- A removable arm that widens a glass lifter's frame by two suction pads.
- Datum: end of the fixed 50 mm square frame tube, distances outward.
- Spigot: 40 mm square, standing 125 mm out of that tube, with a 12 mm cross hole at 63 mm for a 10 mm clevis pin of 50 mm grip. The pin is fitted by hand.
- Pads: at 143 and 463 mm. Each has a 22 mm stem from the glass side, an M8 cross bolt 4 mm from the tube's middle plane toward the glass, and a spring that seats 21 mm beyond the plane.
- Worst load: 785 N at the outer pad, square to the glass, with the inner pad idle.
- The spigot must be greased with the arm in place.
- Handled often, in rain; 100 a year.

The arm continues the frame's line, and its pads need a seat 21 mm from the middle plane. A 50 × 50 × 4 tube gives both, and its 42 mm bore slides over the 40 mm spigot. It is sawn from S355 and zinc-plated, since paint would rub off at the joint.

The spigot carries the load's 785 × 0.463 = 363 N m through the tube's walls; the pin, in a 10.2 mm hole, only keeps the arm on. The 2 mm of play makes fitting easy, at the price of about 1° of sag.

The length is 507.5 mm: a 0.5 mm gap at the joint, and 45 mm beyond the outer pad, where an end plug fits clear of the stem. Each stem has a 22.5 mm hole in the glass-side wall and an 8.2 mm cross hole. At the inner pad's hole the tube sees about 38 MPa. An 8 mm hole 21 mm from the joint admits grease.

The part in build123d (millimetres):

```python
"""Cross extension.

x counts from the frame's hub, and the fixed tube ends at x = 322. z = 0 is the tube's middle plane, and the glass lies toward -z.
"""

from build123d import *

STEM_HOLE = 22.5
CROSS_BOLT = 71
CROSS_HOLE = 8.2
TUBE, TUBE_WALL, TUBE_R, FRAME_DEPTH = 50, 4, 5, 75  # precision tube to EN 10305-5, with its inner bead removed
CROSS_PADS = (465, 785)
CROSS_JOINT = 322
ARM_OVERHANG = 45
ARM_PIN_HOLE = 10.2
ARM_PIN_AT = 63
JOINT_GAP = 0.5
ARM_GREASE_AT = 21
GREASE_HOLE = 8
RIGHT, LEFT, UP, DOWN, FRONT, BACK = (Vector(v) for v in ((1, 0, 0), (-1, 0, 0), (0, 1, 0), (0, -1, 0), (0, 0, 1), (0, 0, -1)))
STANDING = (Align.CENTER, Align.CENTER, Align.MIN)


def tube_section(w, h, wall, r, at=0):
    """A tube along x, w across y and h across z; without a wall, a bar."""
    with BuildSketch(Plane.YZ.offset(at)) as sketch:
        RectangleRounded(w, h, r) if r else Rectangle(w, h)
        if wall:
            inside = w - 2 * wall, h - 2 * wall
            RectangleRounded(*inside, r - wall, mode=Mode.SUBTRACT) if r > wall else Rectangle(*inside, mode=Mode.SUBTRACT)
    return sketch.sketch


def rod(at, along, d, length, mode=Mode.ADD):
    with Locations(Plane(at, z_dir=along)):
        Cylinder(d / 2, length, align=STANDING, mode=mode)


def bore(at, along, d, depth):
    rod(at, along, d, depth, Mode.SUBTRACT)


def stem_holes(at, size=TUBE, play=0):
    """Where a pad's stem enters the back of a tube, and its cross bolt passes."""
    bore((at, 0, -size / 2), FRONT, STEM_HOLE + play, TUBE_WALL + 1)
    bore((at, -size / 2, CROSS_BOLT - FRAME_DEPTH), UP, CROSS_HOLE + play, size)


joint = CROSS_JOINT
pads = CROSS_PADS

with BuildPart() as part:
    extrude(tube_section(TUBE, TUBE, TUBE_WALL, TUBE_R, joint + JOINT_GAP), pads[-1] + ARM_OVERHANG - joint - JOINT_GAP)
    bore((joint + ARM_GREASE_AT, 0, TUBE / 2), BACK, GREASE_HOLE, TUBE_WALL)
    bore((joint + ARM_PIN_AT, -TUBE / 2, 0), UP, ARM_PIN_HOLE, TUBE)
    for at in pads:
        stem_holes(at)

result = part.part
```
